Something has to hold a sealed lead battery down in its drawer. The battery is 151 mm long, 65 wide and 94 high and weighs 2.5 kg. It lies on a foam pad that is 6 mm thick when free and should be squeezed to about 4. Datum: the drawer's upper face under the battery's centre. Two M4 studs stand up from it on the battery's long centre line, 88 mm either side. The drawer's lips hold the battery sideways. On top, near one end, are two live terminals whose push-on connectors begin 17 mm either side of the long centre line. The drawer gets carried about and may be tipped any way up, so count on 25 N in any direction. The technician fits it on the bench with a nut spanner. 40 a year.

The studs lie on the long centre line, so the strap follows it over the top, between the terminals. A 24 mm wide strap leaves 5 mm to each connector. Powder coat insulates it as well, in case a lead comes loose.

It is 2 mm 5052, laser-cut, with four bends. Inside it measures 152 mm, 0.5 mm more than the battery at each end, and 98 mm high. Under that height the 94 mm battery presses the pad to 4 mm, so the pad takes up the tolerances and keeps the battery from rattling. The feet reach 94 mm from the centre and have 5 mm holes, loose on the M4 studs, because four bends add up their scatter.

Upside down, the battery's 25 N in the middle of the span gives at most 25 x 152 / 4 = 950 N mm, or 59 MPa against about 190 at yield. The pad's push adds to this, so its foam must be soft.

The model, in CadQuery:

```python
"""Battery strap."""

import cadquery as cq

WALL_T = 2
COARSE = {4: 5, 5: 6}  # clearance holes that take up the bends' scatter
BATTERY = (65, 151, 94)  # 12 V 7.2 Ah block
TRAY_L = 188
TRAY_LIP = 14
STRAP_W = 24
STRAP_STUD_Y = 88
PAD_FITTED = 4
BATTERY_PLAY = 0.5

half, high = BATTERY[1] / 2 + BATTERY_PLAY, PAD_FITTED + BATTERY[2]

strap = (
    cq.Workplane("YZ")
    .polyline([
        (-TRAY_L / 2, 0), (-half, 0), (-half, high), (half, high), (half, 0), (TRAY_L / 2, 0),
        (TRAY_L / 2, WALL_T), (half + WALL_T, WALL_T), (half + WALL_T, high + WALL_T),
        (-half - WALL_T, high + WALL_T), (-half - WALL_T, WALL_T), (-TRAY_L / 2, WALL_T),
    ])
    .close()
    .extrude(STRAP_W / 2, both=True)
)

# inside of the bends, then outside
strap = (
    strap.edges("|X")
    .filter(lambda e: abs(e.Center().y) < TRAY_L / 2 - 1 and WALL_T / 2 < e.Center().z < high + WALL_T / 2)
    .fillet(WALL_T)
)
strap = (
    strap.edges("|X")
    .filter(lambda e: abs(e.Center().y) < TRAY_L / 2 - 1 and not WALL_T / 2 < e.Center().z < high + WALL_T / 2)
    .fillet(2 * WALL_T)
)

stud_holes = (
    cq.Workplane("XY")
    .pushPoints([(0, -STRAP_STUD_Y), (0, STRAP_STUD_Y)])
    .circle(COARSE[4] / 2)
    .extrude(TRAY_LIP, both=True)
)

result = strap.cut(stud_holes)
```
